The crossed roller bearing on a robot joint's output flange needs its inner ring held against a shoulder. The flange offers an M25 × 0.5 thread that starts at its rear face and ends in a relief groove at 2.4 mm. The bearing's rear face lies 2.6 mm from that same flange face. Its inner ring is 25 mm in bore and reaches out to 32.1 mm; the standing outer ring begins at 33.1 mm, and a fixed housing lip behind it has a 36.8 mm bore. A gear cup is fastened against the flange's rear face afterwards, so nothing may stand out there. The joint tilts the bearing with up to 13 N m, on a roller circle of 32.6 mm. Ring widths vary by up to 0.12 mm, and the clamping must take that up. Some grease gets there. Make it for 1,200 joints a year.

Because the ring's width varies, I clamp with a thread and not with a fixed spacer. The nut is 2.5 mm thick in a space of 2.6 mm, so it stays 0.1 mm below the flange's face. Inside the flange's lead-in and groove about 2 mm of thread engages, four turns. The tilting moment gives 13 / 0.0326 = 400 N at one side, little for a 25 mm thread.

The outside is 31 mm. That covers most of the inner ring's face and keeps 1 mm away from the standing ring.

With so little height there is no room for flats or slots, so four 1.5 mm holes on a 28 mm circle take a pin spanner. They leave 0.75 mm of metal on each side.

The nut is turned from C45 bar, threaded, parted off and drilled. Steel suits a thread this fine, which is tightened hard once. Medium thread locker keeps the nut from working loose as the joint reverses. It goes on the clean, dry thread before any grease gets there, as the cup then hides the nut.

The part in CadQuery (millimetres):

```python
"""Bearing nut A. Clamps the output bearing's inner ring on the flange's shoulder, whatever the ring's width

z = 0 is the nut's rear face, 0.1 inside the flange's rear face; z runs toward the bearing.
"""

import cadquery as cq

output_bearing_bore = 25
nut = 2.5  # of the output bearing's nut
nut_od = 31
BREAK = 0.15  # broken edge
SPANNER_HOLE = 1.5  # for a pin spanner, in the rotor hub and the bearing nut

result = (
    cq.Workplane("XY")
    .circle(nut_od / 2)
    .extrude(nut)
    .faces(">Z")
    .edges()
    .chamfer(BREAK)
    .faces(">Z")
    .workplane(origin=(0, 0, 0))
    .hole(output_bearing_bore)
    .polarArray((nut_od + output_bearing_bore) / 4, 45, 360, 4)
    .hole(SPANNER_HOLE)
)
```
